Six M5 screws on a 118 mm circle clamp a soft tyre between a wheel's hub flange and its outer disc. The tyre is 35.5 mm thick there and must end up squeezed to 34 mm, every time, however hard the fitter turns the screw.

Design the piece that goes round each screw and sets that distance. It also passes the drive from the screws to the tyre: 60 N m per wheel at peak, so 170 N on each. The tyre's holes can be moulded to suit you, up to 10 mm across. Count on 4 kN of screw tension.

The wheels run in rain and grit. With six in a wheel and four wheels on a robot, we use 1,200 a year.

The screw's tension has to go through metal, not through the tyre, so this is a plain tube that the disc lands on. It is sawn from 8 x 1 mm tube of 6061-T6 to 34 mm and tumbled to take off the burrs. At 1,200 a year a stock tube with one cut is the least work.

The 6 mm bore passes the M5 screw with 0.5 mm all round. The ring has 22 mm² of metal, so 4 kN presses it with 182 MPa, below the alloy's yield of about 275. With a 0.5 mm wall it would be 340 MPa.

The 170 N from the tyre, spread along the tube, bends it with 170 x 34/8 = 720 N mm, or 21 MPa. Its 8 mm outside gives the tyre a smooth, wide seat where the screw's bare thread would cut in.

CAD program (OpenSCAD, mm):

```openscad
// Clamp sleeve.

$fn = 96;

TYRE_W = 34;
CLAMP_SLEEVE = [8, 1];
eps = 0.01;

d = CLAMP_SLEEVE[0];
wall = CLAMP_SLEEVE[1];

module boss(d, low, high) {
    translate([0, 0, low])
        cylinder(d = d, h = high - low);
}

// A washer, spacer, bush, seal, bearing ring or pin.
module make_ring(bore, outside, length) {
    difference() {
        boss(outside, 0, length);
        boss(bore, -1, length + eps);
    }
}

make_ring(d - 2 * wall, d, TYRE_W);
```
